- The single point by which a ship's crane lifts an underwater vehicle of up to 900 kg.
- Must hold six times that weight, 53 kN straight up, without breaking.
- Stands on a flat stainless plate, which is the datum. Its two supports lie 85 mm ahead of and behind the middle, and the pull must go down into those two places.
- A crane hook up to 60 mm thick must pass under it and settle in the middle by itself.
- No higher than 200 mm over the plate.
- Always wet with sea water, and knocked by the hook.
- 12 a year.

One bent bar needs no joint at the crown, where the hook pulls and wears. I use 25.4 mm rod in 316, which stands sea water bare and welds to the plate.

The feet rise 25 mm straight up over the supports, then the sides lean in at 38 degrees to a crown bent at 38 mm radius, 1.5 times the rod. The slope leads the hook to the middle. The bail stands 136 mm high, and a 96 mm circle fits inside it.

From foot to crown the pull runs at about 35 degrees, so each side carries 26.5 / cos 35° = 32 kN. The bar strays up to 21 mm from that line, which bends it with 0.68 kN m. At 515 MPa a solid 25.4 mm bar takes 515 × 25.4³ / 6 = 1.4 kN m before it breaks. It may take a set at the full 53 kN, but it holds. The foot welds are to be proof-loaded.

CAD program (build123d, mm):

```python
"""Lifting bail."""

from math import radians, sin
from build123d import *

LIFT_SPAN = 170
BAIL_D, BAIL_FOOT, BAIL_BEND_R, BAIL_LEAN = 25.4, 25, 38, 38
BAIL_SIDE = (LIFT_SPAN / 2 - BAIL_BEND_R) / sin(radians(BAIL_LEAN))


def walk(start, heading, moves, inset=0, shift=0):
    """The straights and arcs of a line, as two or three points each. A move is a length, or an angle and a radius less the inset."""
    at, parts = Vector(start), []
    for move in moves:
        way = Vector(1, 0).rotate(Axis.Z, heading)
        left = way.rotate(Axis.Z, 90)
        if isinstance(move, tuple):
            centre = at + left * (move[1] + inset) * (1 if move[0] > 0 else -1)
            parts.append([centre + (at + left * shift - centre).rotate(Axis.Z, move[0] * k) for k in (0, 0.5, 1)])
            at, heading = centre + (at - centre).rotate(Axis.Z, move[0]), heading + move[0]
        else:
            parts.append([at + left * shift, at + left * shift + way * move])
            at += way * move
    return parts


def draw(parts):
    for points in ([(p.X, p.Y) for p in part] for part in parts):
        ThreePointArc(*points) if len(points) == 3 else Line(*points)


BAIL_MOVES = [BAIL_FOOT, (-BAIL_LEAN, BAIL_BEND_R), BAIL_SIDE, (2 * BAIL_LEAN - 180, BAIL_BEND_R), BAIL_SIDE, (-BAIL_LEAN, BAIL_BEND_R), BAIL_FOOT]

with BuildPart() as part:
    with BuildLine(Plane.XZ):
        draw(walk((-LIFT_SPAN / 2, 0), 90, BAIL_MOVES))
    with BuildSketch(Plane((-LIFT_SPAN / 2, 0, 0))):
        Circle(BAIL_D / 2)
    sweep()

result = part.part
```
